This part carries a 10 kg transformer on a vertical cabinet plate. Datum: the plate's face, at the middle of the core.

- The core is 125 long and 150 mm wide and sits on top. Five M5 bolts clamp it, at (±50, ±62.5) and (45, 0). Their ends reach up to 18 mm below the core.
- The coil hangs 24.4 mm below the core's underside, over an area 74.6 x 98.7 mm. It needs 10 mm of air beneath it.
- The plate has four M6 screws on 175 x 100 mm, with heads 10 mm across, started but not tight. They stay in while one person hangs the unit.
- The core must bond electrically to the part through the bolt seats. Elsewhere it resists cabinet damp.
- Room: 230 x 170 mm on the plate, core underside at most 40 mm up.
- 20,000 a year.

Coil and air need 34.4 mm, so the seat stands 35 mm high on two legs. At this volume a press tool pays: 2 mm DC01, blanked, formed and powder coated, with the bolt seats masked for the earth bond.

A 77 x 104 mm window lets the coil through. Lips 8 mm deep stiffen the strips left beside it, and darts stiffen the bends.

One foot has two keyholes and the other has open slots, so a single slide engages all four screws. The 21 mm eyes run through the bend and 12 mm up the leg. This gives the heads room to sit far enough in for the other foot to clear its own screws. Each foot also has an open slot on the centre line.

Hung on the wall with the screws still loose, the upper leg takes the whole weight, about 98 N at 34 mm. Across the 105 mm left beside the eyes that is 98 x 34 / 70 = 48 MPa, low for this steel.

The model, in CadQuery:

```python
"""Base."""

import math
import cadquery as cq

CORE_W = 150
LEG = CORE_W / 6
WINDOW = CORE_W / 2
CORE_X = WINDOW / 2 + LEG
FIX_X, FIX_Y = CORE_X - LEG / 2, CORE_W / 2 - LEG / 2
CLEAR_D = 5.5
EARTH_X = 45
FIXINGS = [(x, y) for x in (FIX_X, -FIX_X) for y in (-FIX_Y, FIX_Y)]
BOLTS = [*FIXINGS, (EARTH_X, 0)]
BASE_T, BASE_R, BASE_H, BASE_L, BASE_W = 2, 2, 35, 206, 147
LEG_X, FOOT_BOW, FOOT_CORNER = 65, 280, 5
LIP_L, LIP_H, RELIEF = 118, 8, 2
KEY_X, KEY_Y, KEY_W, KEY_SLOT, KEY_H, KEY_CORNER, KEY_TOP_R = 89, 50, 21, 7, 12, 3, 1.5
KEY_TAPER = (71.5, 78.5)  # where the eye narrows to the slot
MID_SLOT_X, DART_Y, DART_R = 84, 25, 1  # darts stiffen each bend
COIL_HOLE = (77, 104, 4)  # length, width and corner of the seat's window


def hat():
    """The bent strip of feet, legs and seat, at full length and width."""
    inner_x, under = LEG_X - BASE_T, BASE_H - BASE_T
    right = [(inner_x, under), (inner_x, 0), (BASE_L / 2, 0), (BASE_L / 2, BASE_T), (LEG_X, BASE_T), (LEG_X, BASE_H)]
    left = [(-x, z) for x, z in reversed(right)]

    def at_leg(edge):
        return abs(edge.Center().x) < LEG_X + BASE_T / 2

    def inside(edge):
        return BASE_T / 2 < edge.Center().z < BASE_H - BASE_T / 2

    return (
        cq.Workplane("XZ")
        .polyline(right + left)
        .close()
        .extrude(BASE_W / 2, both=True)
        .edges("|Y")
        .filter(lambda e: at_leg(e) and inside(e))
        .fillet(BASE_R)
        .edges("|Y")
        .filter(lambda e: at_leg(e) and not inside(e))
        .fillet(BASE_R + BASE_T)
    )


def lips():
    """The strip across the seat with a lip bent down at each end."""
    outer, inner = CORE_W / 2, CORE_W / 2 - BASE_T
    low, under = BASE_H - LIP_H, BASE_H - BASE_T
    return (
        cq.Workplane("YZ")
        .polyline([
            (-outer, low), (-outer, BASE_H), (outer, BASE_H), (outer, low),
            (inner, low), (inner, under), (-inner, under), (-inner, low),
        ])
        .close()
        .extrude(LIP_L / 2, both=True)
        .edges("|X")
        .edges(">>Z[1]")
        .fillet(BASE_R)
        .edges("|X")
        .edges(">Z")
        .fillet(BASE_R + BASE_T)
    )


def keyhole(x_in):
    """Cutter for a keyhole from x_in outward."""
    return (
        cq.Workplane("XY")
        .moveTo(x_in, KEY_W / 2)
        .lineTo(KEY_TAPER[0], KEY_W / 2)
        .lineTo(KEY_TAPER[1], KEY_SLOT / 2)
        .lineTo(KEY_X, KEY_SLOT / 2)
        .threePointArc((KEY_X + KEY_SLOT / 2, 0), (KEY_X, -KEY_SLOT / 2))
        .lineTo(KEY_TAPER[1], -KEY_SLOT / 2)
        .lineTo(KEY_TAPER[0], -KEY_W / 2)
        .lineTo(x_in, -KEY_W / 2)
        .close()
        .extrude(KEY_H)
        .edges("|Z")
        .filter(lambda e: KEY_TAPER[0] - 1 < e.Center().x < KEY_TAPER[1] + 1)
        .fillet(KEY_CORNER)
        .faces(">Z")
        .edges("|X")
        .edges("<X")
        .fillet(KEY_TOP_R)
    )


def base_plan():
    """Outline of the base from above, with the open slots of the feet."""
    x, y = BASE_L / 2 - FOOT_BOW + math.sqrt(FOOT_BOW**2 - BASE_W**2 / 4), BASE_W / 2
    return (
        cq.Workplane("XY")
        .moveTo(x, -y)
        .threePointArc((BASE_L / 2, 0), (x, y))
        .lineTo(-x, y)
        .threePointArc((-BASE_L / 2, 0), (-x, -y))
        .close()
        .extrude(BASE_H)
        .pushPoints([(BASE_L / 2, 0), *[(-BASE_L / 2, y) for y in (-KEY_Y, 0, KEY_Y)]])
        .slot2D(BASE_L - 2 * MID_SLOT_X + KEY_SLOT, KEY_SLOT)
        .cutBlind(BASE_H)
        .edges("|Z")
        .filter(lambda e: abs(e.Center().x) > KEY_X)
        .fillet(FOOT_CORNER)
    )


def darts(offset):
    """V-shaped darts across the bends of the legs; offset 0 is the dent, BASE_T the ridge behind it."""
    side, corners = 10, [((LEG_X + BASE_R, BASE_T + BASE_R), 0), ((LEG_X - BASE_T - BASE_R, BASE_H - BASE_T - BASE_R), 180)]
    section = (
        cq.Sketch()
        .rect(side + 2 * offset, side + 2 * offset, angle=45)
        .vertices()
        .fillet(DART_R + offset)
    )
    dart = (
        cq.Workplane(cq.Plane(origin=(0, 0, 0), xDir=(1, 0, 1), normal=(1, 0, -1)))
        .center(-BASE_T - DART_R - (side / 2 - DART_R) * math.sqrt(2), 0)
        .placeSketch(section)
        .extrude(side, both=True)
    )
    if offset:
        low = -BASE_R - BASE_T / 2
        dart = dart.intersect(
            cq.Workplane("XY").box(side, 2 * side, side, centered=(False, True, False)).translate((low, 0, low))
        )
    return [
        dart.rotate((0, 0, 0), (0, 1, 0), turn).translate((x, y, z)).rotate((0, 0, 0), (0, 0, 1), end)
        for (x, z), turn in corners
        for end in (0, 180)
        for y in (-DART_Y, DART_Y)
    ]


base = hat().intersect(base_plan())

# room for the lips and their bend reliefs
base = base.cut(
    cq.Workplane("XY")
    .pushPoints([(0, -CORE_W / 2), (0, CORE_W / 2)])
    .rect(LIP_L + 2 * RELIEF, 2 * (BASE_T + BASE_R + RELIEF / 2))
    .extrude(BASE_H)
)
base = base.union(lips())

base = base.cut(
    cq.Workplane("XY").rect(COIL_HOLE[0], COIL_HOLE[1]).extrude(BASE_H).edges("|Z").fillet(COIL_HOLE[2])
)
base = base.cut(cq.Workplane("XY").pushPoints(BOLTS).circle(CLEAR_D / 2).extrude(BASE_H))

key = keyhole(LEG_X - 2 * BASE_T)  # runs through the bend and up the leg
for y in (-KEY_Y, KEY_Y):
    base = base.cut(key.translate((0, y, 0)))

for ridge in darts(BASE_T):
    base = base.union(ridge)
for dent in darts(0):
    base = base.cut(dent)

result = base
```
